A lithium pack of 170 x 136 x 72 mm and 2.9 kg hangs below a robot's chassis plate and is lifted out upward through a 178 x 140 mm opening, and this part carries it, with the pack's underside 70 mm below the plate. The plate has four M4 threads at 130 mm along and 164 mm across, centred on the opening; foam pads squeezed to 2 mm lie round the pack, two 25 mm webbing straps run lengthwise round pack and tray, 46 mm to each side of the middle, and the pack's plugs leave one end 45 mm above its underside. Nothing may reach more than 95 mm sideways from the middle or 80 mm below the plate; the robot bumps over sills and rides in vans, so allow five times the pack's weight, for 200 trays a year.

Five times 2.9 kg is 142 N, hung from four screws. One laser-cut blank of 1.5 mm 5052-H32, bent up, carries that with no welding.

The main section is a trough 140 mm wide inside, which leaves 2 mm a side for the foam. Its walls end in outward flanges with 4.5 mm holes on the given pitch. Each flange takes 71 N at 11 mm from its screws: 800 N mm on a section of 62 mm³, or 13 MPa.

The trough is 165.5 mm long, a little shorter than the pack, so the straps drop straight down the pack's ends and pass under the floor. Lengthwise the pack is held by a lip at each end, 174 mm apart inside. The lips are only 60 mm wide, so the straps pass beside them with 3.5 mm to spare. They rise about 23 mm above the floor and stay well below the plugs. The tray's underside lies 71.5 mm below the plate.

The part in FreeCAD (millimetres):

```python
"""Battery tray."""

import FreeCAD as App
import Part
from FreeCAD import Vector
import math

SHEET = 1.5
CLEAR = {3: 3.4, 4: 4.5, 5: 5.5, 6: 6.6, 8: 9}
BATTERY = (170, 136, 72)
BATTERY_DROP = 70
BATTERY_PITCH = (130, 164)
BATTERY_PAD = 2  # 3 mm foam, squeezed by a third


def grid(across, along, x=0, y=0):
    """The corners of a rectangle about x, y; two places if one pitch is 0."""
    return [(x + u, y + v) for u in sorted({-across / 2, across / 2}) for v in sorted({-along / 2, along / 2})]


SIDES = (-1, 1)
YZ = App.Rotation(Vector(0, 1, 0), Vector(0, 0, 1), Vector(1, 0, 0), "ZXY")
XZ = App.Rotation(Vector(1, 0, 0), Vector(0, 0, 1), Vector(0, -1, 0), "ZXY")


def bore(shape, d, z0, z1, at=((0, 0),)):
    return shape.cut([Part.makeCylinder(d / 2, z1 - z0, Vector(x, y, z0)) for x, y in at])


def outline(points):
    """A face through points; a third number rounds that corner."""
    corners = [Vector(p[0], p[1], 0) for p in points]
    starts, ends, arcs = [], [], []
    for i, p in enumerate(points):
        corner = corners[i]
        start, end, arc = corner, corner, None
        if len(p) == 3:
            radius = p[2]
            back = (corners[i - 1] - corner).normalize()
            ahead = (corners[(i + 1) % len(corners)] - corner).normalize()
            angle = back.getAngle(ahead) / 2
            start = corner + back * (radius / math.tan(angle))
            end = corner + ahead * (radius / math.tan(angle))
            middle = corner + (back + ahead).normalize() * (radius / math.sin(angle) - radius)
            arc = Part.Arc(start, middle, end).toShape()
        starts.append(start)
        ends.append(end)
        arcs.append(arc)
    edges = []
    for i, arc in enumerate(arcs):
        edges.append(Part.LineSegment(ends[i - 1], starts[i]).toShape())
        if arc:
            edges.append(arc)
    return Part.Face(Part.Wire(edges))


def mirrored(half):
    """The whole of an outline from its +x half."""
    return [*half, *[(-p[0], *p[1:]) for p in half[::-1]]]


def bent(middle, thick, reach, plane):
    """A sheet bent along a middle line, with an inside radius of one thickness, reaching out to both sides of a plane."""
    points = [Vector(x, y, 0) for x, y in middle]
    ways = [(b - a).normalize() for a, b in zip(points, points[1:])]
    faces = []
    for side in SIDES:
        faces.append([])
        for p, a, b in zip(points, [ways[0], *ways], [*ways, ways[-1]]):
            corner = p + Vector(-a.y - b.y, a.x + b.x, 0) * (side * thick / 2 / (1 + a.dot(b)))
            turn = side * a.cross(b).z
            faces[-1].append((corner.x, corner.y) if abs(turn) < 1e-6 else (corner.x, corner.y, thick if turn > 0 else 2 * thick))
    section = outline(faces[0] + faces[1][::-1])
    sheet = section.translated(Vector(0, 0, -reach)).extrude(Vector(0, 0, 2 * reach))
    return sheet.transformed(App.Placement(Vector(0, 0, 0), plane).toMatrix())


long, half, floor = BATTERY[0] / 2 + BATTERY_PAD + SHEET / 2, BATTERY[1] / 2 + BATTERY_PAD + SHEET / 2, -BATTERY_DROP - SHEET / 2
tray = bent(mirrored([(half + 19, -SHEET / 2), (half, -SHEET / 2), (half, floor)]), SHEET, long - 5, YZ)
tray = tray.fuse(bent(mirrored([(long, floor + 24), (long, floor)]), SHEET, 30, XZ)).removeSplitter()
tray = bore(tray, CLEAR[4], -SHEET, 0, grid(*BATTERY_PITCH))

result = tray
Part.show(result)
```
